A robot's cables cross its shoulder in an open-topped metal trough, and this lid closes it against knocks and prying fingers. Seen from above, the trough's rim is an 83 mm radius about the joint's axis, with straight sides that taper to a square end 193 mm away, 90 mm wide with 14 mm corners. From that axis, with x toward the square end, it has M4 threads 8 mm deep at (−76, 0), (−11, ±75.2), (67.5, ±62.9) and (141.5, ±46.5). The cable clamps rise 15.6 mm above the rim at x = 125, within 24 mm of the middle. Service staff take the lid off often, and hire customers treat it roughly. We need 600 a year.

The lid must clear 15.6 mm of clamps, follow a tapering rim and survive being dropped. PC-ABS is tough, and injection moulding gives the curved top and seven screw seats in one shot at 600 a year.

It is 25 mm high with a 3 mm roof, which leaves 22 − 15.6 = 6.4 mm over the clamps. The sides lean in all the way up and the edge rolls over into the top, so the part leaves the mould along one axis and has no sharp rim to catch.

Each screw sits in a 10 mm wide well that opens through the side. An open well needs no slide in the mould, and it sinks the 7 mm head below the lid's top. The floor under each head is 3.5 mm thick, so an M4 x 10 screw reaches 6.5 mm into its 8 mm thread. The material round each well is about 2.5 mm thick, near the general wall.

The part in CadQuery (millimetres):

```python
"""Shoulder lid."""

import math
import cadquery as cq

DRAFT = math.tan(math.radians(1.1))  # of the screw holes
CLEAR = {3: 3.4, 4: 4.5, 5: 5.5, 6: 6.6, 8: 9, 10: 11}  # ISO 273 medium
BRIDGE_LENGTH = 193
BRIDGE_R = 83
BRIDGE_END = 45
BRIDGE_CORNER = 14
LID_H, LID_WALL, LID_SEAT, LID_WELL, LID_INSET = 25, 3, 3.5, 10, 7
LID_PROFILE = [(0, 0, 0), (9, 2.4, 1.6), (17.5, 5.2, 7), (22.8, 8.4, 14), (25, 13.5, 23)]  # z, inset of the sides, inset of the end
LID_SCREW_X = (-12, 69, 143)


def polar(r, angle, x=0, y=0):
    return x + r * math.cos(math.radians(angle)), y + r * math.sin(math.radians(angle))


def both_sides(points):
    return [(x, side * y) for x, y in points for side in (1, -1)]


def arc_span(x, y, r, start, end):
    return lambda t: cq.Vector(*polar(r, start + (end - start) * t, x, y))


def bow_span(p, leave, q, arrive):
    u, v = (cq.Vector(*polar((q - p).Length, a)) for a in (leave, arrive))
    return lambda t: p * ((1 + 2 * t) * (1 - t) ** 2) + u * (t * (1 - t) ** 2) + q * (t * t * (3 - 2 * t)) + v * (t * t * (t - 1))


def other_side(span):
    return lambda t: (lambda p: cq.Vector(p.x, -p.y, p.z))(span(1 - t))


def wedge(inset=0, end_inset=0):
    """A circle, with straight sides to a square end with round corners."""
    x, y, r = BRIDGE_LENGTH - BRIDGE_CORNER, BRIDGE_END - BRIDGE_CORNER, BRIDGE_CORNER - inset
    if r < 8:
        x, y, r = x + r - 8, y + r - 8, 8
    x += inset - end_inset
    a = math.degrees(math.asin((BRIDGE_R - inset - r) / math.hypot(x, y)) - math.atan2(y, x))
    rear, corner = arc_span(0, 0, BRIDGE_R - inset, 90 - a, 270 + a), arc_span(x, -y, r, a - 90, 0)
    side, tip = bow_span(rear(1), a, corner(0), a), bow_span(corner(1), 90, other_side(corner)(0), 90)
    return [rear, side, corner, tip, other_side(corner), other_side(side)]


def ring_wire(ring, z, steps=8):
    """The ring at height z."""
    edges = []
    for span in ring:
        points = [span(k / steps) + cq.Vector(0, 0, z) for k in range(steps + 1)]
        ways = [(span(t + 1e-5) - span(t - 1e-5)) * (1 / (2e-5 * steps)) for t in (0, 1)]
        edges.append(cq.Edge.makeSpline(points, tangents=ways, parameters=list(range(steps + 1)), scale=False))
    return cq.Wire.assembleEdges(edges)


def side_of_ring(ring, x):
    """The point of a ring's +y half that lies at x, and the way into it from there."""
    span = next(s for s in ring if min(s(0).x, s(0.5).x, s(1).x) - 1e-6 <= x <= max(s(0).x, s(1).x) and max(s(0).y, s(1).y) > 0)
    t = min((k / 2000 for k in range(2001) if span(k / 2000).y >= 0), key=lambda t: abs(span(t).x - x))
    way = (span(t + 1e-4) - span(t - 1e-4)).normalized()
    return span(t), cq.Vector(-way.y, way.x)


def drafted_post(x, y, r, z0, z1):
    """A round boss that has the radius r at its lower end z1, and grows toward its root z0."""
    return cq.Workplane(obj=cq.Solid.makeCone(r, r + (z0 - z1) * DRAFT, z0 - z1, cq.Vector(x, y, z1)))


def lid_screws():
    outline = wedge()
    spots = [p + inward * LID_INSET for p, inward in (side_of_ring(outline, x) for x in LID_SCREW_X)]
    return [(LID_INSET - BRIDGE_R, 0), *both_sides([(round(p.x, 1), round(p.y, 1)) for p in spots])]


def lid_body(wall):
    rows = [(z * (LID_H - wall) / LID_H, side + wall * (1 - 0.4 * z / LID_H), end + wall * (1 - 0.5 * z / LID_H)) for z, side, end in LID_PROFILE]
    return cq.Workplane(obj=cq.Solid.makeLoft([ring_wire(wedge(side, end), z) for z, side, end in rows]))


MOULD_DRAFT = math.tan(math.radians(1))


def screw_well(x, y, outward, width, z0, z1):
    """A slot with a round end about the screw at x, y; it opens outward and grows from its floor z1 toward z0."""
    def outline(z):
        grow = abs(z - z1) * MOULD_DRAFT
        return (
            cq.Sketch()
            .rect(width + 12 + 2 * grow, width + 2 * grow)
            .vertices()
            .fillet(width / 2 - 0.2 + grow)
            .reset()
            .moved(cq.Location((6, 0, z)))
        )

    return (
        cq.Workplane("XY")
        .placeSketch(outline(z0), outline(z1))
        .loft(ruled=True)
        .rotate((0, 0, 0), (0, 0, 1), outward)
        .translate((x, y, 0))
    )


def outward_angle(ring, x, y, steps=200):
    p = min((span(k / steps) for span in ring for k in range(steps + 1)), key=lambda p: math.hypot(p.x - x, p.y - y))
    return math.degrees(math.atan2(p.y - y, p.x - x))


def lid_wells():
    return [(x, y, outward_angle(wedge(), x, y)) for x, y in lid_screws()]


wells = lid_wells()

room = lid_body(LID_WALL)
for well in wells:
    room = room.cut(screw_well(*well, LID_WELL + 5, LID_H, -1))

part = lid_body(0).cut(room)
for well in wells:
    part = part.cut(screw_well(*well, LID_WELL, LID_H + 1, LID_SEAT))
    part = part.cut(drafted_post(*well[:2], CLEAR[4] / 2, LID_SEAT + 1, -1))

result = part
```
